- Links a servo's output gear to its angle sensor, and is the output's lower journal.
- Datum: top of the plastic deck, z up.
- Deck bore: 1.42 mm, z -1.8 to 0; side load 39 N.
- Sensor rotor: z -4.7 to -2.1, slot 0.99 mm across flats. It tolerates 0.3 mm of axial movement and no thrust.
- Output gear: underside z 4.0; 1.41 mm pilot, then a 0.98 mm key from z 6.7 to its floor at 8.3. Key and rotor slot must line up.
- A free gear with a 1.42 mm bore turns on the shaft, z 1.25 to 3.95, and needs support from below.
- A wheel 9.62 mm across turns 6.0 mm away, z 0.15 to 0.75.
- Pushes on the output must end in the deck.
- 30,000 a year, greased, -10 to 50 °C.

The side load bends the shaft where it enters the output gear: 39 N x 4.9 mm = 190 N mm. On a 1.4 mm round that is about 710 MPa, so the steel is 42CrMo4 hardened to 50 HRC, with a yield near 1,400 MPa.

A collar takes pushes. It stands 0.15 mm above the deck, so it lands before the sensor's 0.3 mm is used up, and its top at z 1.2 carries the free gear with 0.05 mm play at each end. Its diameter is 2.2 mm because the neighbouring wheel then passes with 6.0 - 4.81 - 1.1 = 0.09 mm.

Cold heading upsets that collar from wire without turning the rest away. The journals are then ground centreless, with a gap in the wheels for the collar. All four flats are ground after that in one holding, on the round above the collar, which lines up the two ends. The flats are 1.0 mm apart: a press in the gear's key and a light push in the rotor. Chamfers of 0.3 mm lead both ends in.

The model, in build123d:

```python
"""Sensor shaft, upright, with its origin in the middle of its lower end, 4.4 mm below the deck's top.
The heights named below count from the case's underside, 17.8 mm below the deck's top."""

from build123d import *

UP = (Align.CENTER, Align.CENTER, Align.MIN)
UPPER_SEAM = 18.5
DECK_TOP = UPPER_SEAM - 0.7  # a shallow tray for the gears and their grease
MOUTH = 0.3
FACE_A = 0.6
END_PLAY, OUTPUT_FLOAT = 0.05, 0.15  # at each end of a gear; the output between its bearing and the deck
GAP_AB = 0.5
BOSS_H = 0.1
A_Z = DECK_TOP + BOSS_H + END_PLAY
B_Z = A_Z + FACE_A + GAP_AB
SENSOR_D, SENSOR_Z, SENSOR_TOP, SENSOR_FLATS = 1.4, 13.4, 26.1, 1.0
LOWER_FLATS_L = 2.7
UPPER_FLATS_L = 1.9
COLLAR_D, COLLAR_Z, COLLAR_TOP = 2.2, DECK_TOP + OUTPUT_FLOAT, B_Z - END_PLAY
SENSOR_L = SENSOR_TOP - SENSOR_Z


def level(z):
    return Plane.XY.offset(z)


with BuildPart() as shaft:
    Cylinder(SENSOR_D / 2, SENSOR_L, align=UP)
    chamfer(shaft.edges().filter_by(GeomType.CIRCLE), MOUTH)
    with Locations((0, 0, COLLAR_Z - SENSOR_Z)):
        Cylinder(COLLAR_D / 2, COLLAR_TOP - COLLAR_Z, align=UP)
    for z, length in ((0, LOWER_FLATS_L), (SENSOR_L - UPPER_FLATS_L, UPPER_FLATS_L)):
        with Locations(level(z)), GridLocations(0, SENSOR_FLATS + SENSOR_D, 1, 2):
            Box(SENSOR_D, SENSOR_D, length, align=UP, mode=Mode.SUBTRACT)

result = shaft.part
```
